Design the outside face of a cabinet filter fan: it admits 45 m³/h, sheds rain, presses the filter mat's rim and comes off with a screwdriver. Take the back of its rim as zero, positive toward the cabinet. It fits over a 144 mm square flange whose front is at -3.5 mm. Behind the flange is a tray with inner walls about 59 mm from the centre; windows 6 mm wide in the top, left and right walls start at 13.5 mm depth, and the floor is closed below. In front of these windows the tray's mouth has notches for the catches' feet, 10.5 mm wide, out to 60.4 mm from the centre and back to 0.3 mm. Wall clips stand in openings on the left and right, 34.5 mm above and below the centre; the 1.5 mm dams round them end at -3.5 mm, with their outer walls 65.3 to 66.8 mm from the centre and 15 mm long, and the grille must shut them. The mat's free face lies at 2 mm and should be pressed about 1 mm. Pan heads of ST3.5 screws may sit on the flange on a 133.5 mm square, from -2 to -5 mm. Water leaves the tray at the bottom, 27.5 mm either side of centre. Stay within 165 mm square and 12.5 mm in front of zero. The wall is upright. Yearly need: 60,000.

Rain calls for slats that slope outward, and moulding calls for slats that do not overlap, so that the two halves can meet between them. Thirteen gaps of 3.25 mm give about 4,700 mm², or 2.6 m/s at the required flow. A level jet can still get through to the mat. The face is 148.5 mm square and 10 mm deep, in ABS V0.

Three catches, about 1.5 mm thick at the root, bend 1 mm over a free length of 11 mm: 1.5 x 1.5 x 1.0 / 11² = 1.9% strain. ABS takes about 1.8% once and some 60% of that, 1.1%, at repeated mat changes, so the catches as drawn are strained too far and may crack. Before the mould is made they must be thinned to 0.8 mm: 1.5 x 0.8 x 1.0 / 11² = 1.0%. Ramps on both sides let them cam out. With none at the bottom, the grille latches only upright.

A collar reaches to 3.2 mm and presses the mat's rim. Two notches drain it, and the one behind the pry recess also admits the screwdriver. Domes give the upper screw heads cover; closed slats and foot are hollow behind.

The model, in CadQuery:

```python
"""Grille."""

import math

import cadquery as cq

DRAFT = 1
QUARTERS = (0, 90, 180, 270)
FACE, RIM = 148.5, 2
PLATE_Z, ROOT_Z, NOSE_Z = -3.5, -5, -10
TOP_SLAT, SLAT_PITCH, SLAT_COUNT, SLAT_RISE, SLAT_LAND, SLAT_DRAFT = 67.5, 8.3, 16, 4.8, 0.5, 0.25
SLATS = [TOP_SLAT - k * SLAT_PITCH for k in range(SLAT_COUNT)]
FOOT_Y, FLUTE_PITCH, FLUTES = TOP_SLAT - SLAT_COUNT * SLAT_PITCH, 1.2, 7
WINDOW, MULLION = 115, 1.6
COLLAR, COLLAR_Z = 118, 3.2
CATCH_ROOT = 10
CATCH_Z = 13.5
CATCH_REACH = 60
CATCHES = QUARTERS[:3]  # none below: the tray holds water there, and the grille latches only upright
PRY_X, PRY_W, PRY_H, PRY_DEPTH = -27.5, 15, 4.5, 3
DRAIN_W, DRAINS = 10, [(x, -FACE / 2) for x in (PRY_X, -PRY_X)]
DOME_R, DOME_H, DOME_Y = 10, 2.2, 65.5
HEAD_ROOM_D, HEAD_ROOM_H = 8, 3  # for the pan heads of ISO 7049 ST3.5 wall screws
TRAY_H = 16
WALL = 2
SEAT_PITCH = 133.5
CLIP_Y = 34.5
CLIP_SLOT = 12
DAM = 1.5
GASKET_IN = 130.6


def profiles(points, slats):
    """The same outline drawn at each of the slats, ready to extrude along x."""
    sketch = cq.Workplane("YZ")
    for y in slats:
        sketch = sketch.polyline([(y + u, v) for u, v in points]).close()
    return sketch


def air_slots():
    """The passages under the open slats, on both sides of the centre rib."""
    gap = SLAT_PITCH - SLAT_RISE
    passage = [(-gap - 0.1, PLATE_Z), (-gap, ROOT_Z), (-SLAT_DRAFT, ROOT_Z), (-0.1, NOSE_Z + 2), (3.2, PLATE_Z - 1), (3.3, PLATE_Z)]
    sides = (
        cq.Workplane("XZ")
        .polyline([(MULLION / 2, PLATE_Z), (MULLION / 2 + 0.2, NOSE_Z), (WINDOW / 2 - 0.3, NOSE_Z), (WINDOW / 2 - 0.1, PLATE_Z)])
        .close()
        .extrude(FACE, both=True)
    )
    return profiles(passage, SLATS[2:-1]).extrude(WINDOW / 2).intersect(sides).mirror("YZ", union=True)


def coring():
    half, groove = FACE / 2, [(1.1, PLATE_Z), (1.2, ROOT_Z - 1.8), (3.2, PLATE_Z - 1), (3.3, PLATE_Z)]
    # closed slats and foot are hollow from behind
    hollows = (
        profiles(groove, SLATS)
        .polyline([(RIM + 0.1 - half, PLATE_Z), (RIM + 0.2 - half, NOSE_Z + WALL), (FOOT_Y, NOSE_Z + WALL), (FOOT_Y + 4, PLATE_Z)])
        .close()
        .extrude(half - 3, both=True)
        .cut(cq.Workplane().box(COLLAR + 2, COLLAR + 2, FACE))
    )
    # ribs that meet the dams round the wall clips
    ribs = cq.Workplane().rarray(GASKET_IN + DAM, 2 * CLIP_Y, 2, 2).box(DAM, CLIP_SLOT + 2 * DAM, FACE)
    pry_wall = cq.Workplane(origin=(PRY_X, -half, NOSE_Z)).box(PRY_W + 3, 2 * PRY_H + 3, 2 * PRY_DEPTH + 3)
    # under the domes
    head_room = (
        cq.Workplane(origin=(0, SEAT_PITCH / 2, -WALL))
        .rarray(SEAT_PITCH, 1, 2, 1)
        .circle(HEAD_ROOM_D / 2)
        .extrude(-HEAD_ROOM_H)
    )
    return (
        hollows.cut(ribs)
        .union(profiles(groove, SLATS[-1:]).extrude(WINDOW / 2 - 1, both=True))
        .cut(pry_wall)
        .union(head_room)
    )


def drains():
    """Notches in collar and rim let water out; the one behind the pry recess also takes a blade that levers on the flange"""
    return (
        cq.Workplane(origin=(0, 0, PLATE_Z))
        .pushPoints(DRAINS)
        .rect(DRAIN_W, FACE - WINDOW + 1)
        .extrude(COLLAR_Z - PLATE_Z, taper=-DRAFT)
    )


half, inner, outer = FACE / 2, WINDOW / 2, COLLAR / 2

# ramps both ways, so that the grille can be prised off
catch_lean = (TRAY_H - PLATE_Z) / math.tan(math.radians(82))
catch_front = (
    cq.Workplane("YZ")
    .polyline([(-CATCH_ROOT / 2, PLATE_Z), (CATCH_ROOT / 2, PLATE_Z),
               (CATCH_ROOT / 2 - catch_lean, TRAY_H), (catch_lean - CATCH_ROOT / 2, TRAY_H)])
    .close()
    .extrude(half)
)
catch = (
    cq.Workplane("XZ")
    .polyline([(inner - 0.05, PLATE_Z), (CATCH_REACH + 0.15, PLATE_Z), (CATCH_REACH + 0.05, 0), (outer + 0.05, 0),
               (outer - 0.15, CATCH_Z - 0.05), (CATCH_REACH, CATCH_Z + 0.7), (outer - 0.2, TRAY_H - 0.3),
               (inner + 0.15, TRAY_H - 0.3)])
    .close()
    .extrude(CATCH_ROOT, both=True)
    .intersect(catch_front)
)

slats = profiles([(-SLAT_DRAFT, ROOT_Z), (0, NOSE_Z), (SLAT_LAND, NOSE_Z), (SLAT_RISE, ROOT_Z)], SLATS).extrude(half, both=True)
flutes = (
    cq.Workplane("YZ")
    .center((FOOT_Y - half) / 2, NOSE_Z)
    .rarray(FLUTE_PITCH, 1, FLUTES, 1)
    .polygon(4, 0.4 * math.sqrt(2))
    .extrude(half, both=True)
)
flanks = (
    cq.Workplane("XZ")
    .polyline([(-half, 0), (0.2 - half, NOSE_Z), (half - 0.2, NOSE_Z), (half, 0)])
    .close()
    .extrude(FACE, both=True)
)
# domes over the upper screw seats
domes = (
    cq.Workplane(origin=(0, DOME_Y, ROOT_Z - DOME_H + DOME_R))
    .rarray(SEAT_PITCH, 1, 2, 1)
    .sphere(DOME_R, angle2=-48)
)
back = cq.Workplane().rect(FACE - 2 * RIM, FACE - 2 * RIM).extrude(PLATE_Z, taper=DRAFT)

# pry recess with its two slots
pry_recess = cq.Workplane(origin=(PRY_X, -half, NOSE_Z)).box(PRY_W, 2 * PRY_H, PRY_DEPTH, centered=(True, True, False))
pry_slots = (
    cq.Workplane(origin=(PRY_X, -half + PRY_H - 1.2, NOSE_Z + PRY_DEPTH))
    .rarray(PRY_W / 2, 1, 2, 1)
    .box(4, 1.2, 4)
)

# collar that presses the rim of the mat
collar_h = COLLAR_Z - PLATE_Z
window_top = WINDOW + 2 * collar_h * math.tan(math.radians(DRAFT))
window = (
    cq.Workplane(origin=(0, 0, PLATE_Z))
    .rect(WINDOW, WINDOW)
    .workplane(offset=collar_h)
    .rect(window_top, window_top)
    .loft(ruled=True)
)
collar = cq.Workplane(origin=(0, 0, PLATE_Z)).rect(COLLAR, COLLAR).extrude(collar_h, taper=DRAFT).cut(window)

grille = (
    cq.Workplane("YZ")
    .polyline([(-half, 0), (0.2 - half, NOSE_Z), (FOOT_Y + SLAT_LAND, NOSE_Z), (FOOT_Y + SLAT_RISE, ROOT_Z), (TOP_SLAT, ROOT_Z),
               (TOP_SLAT + SLAT_LAND, NOSE_Z), (half - 0.1, ROOT_Z + 0.5), (half, 0)])
    .close()
    .extrude(half, both=True)
    .union(slats)
    .cut(flutes)
    .intersect(flanks)
    .union(domes)
    .cut(back)
    .cut(coring())
    .cut(air_slots())
    .cut(pry_recess)
    .cut(pry_slots)
    .union(collar)
    .cut(drains())
)
for angle in CATCHES:
    grille = grille.union(catch.rotate((0, 0, 0), (0, 0, 1), angle))

result = grille
```
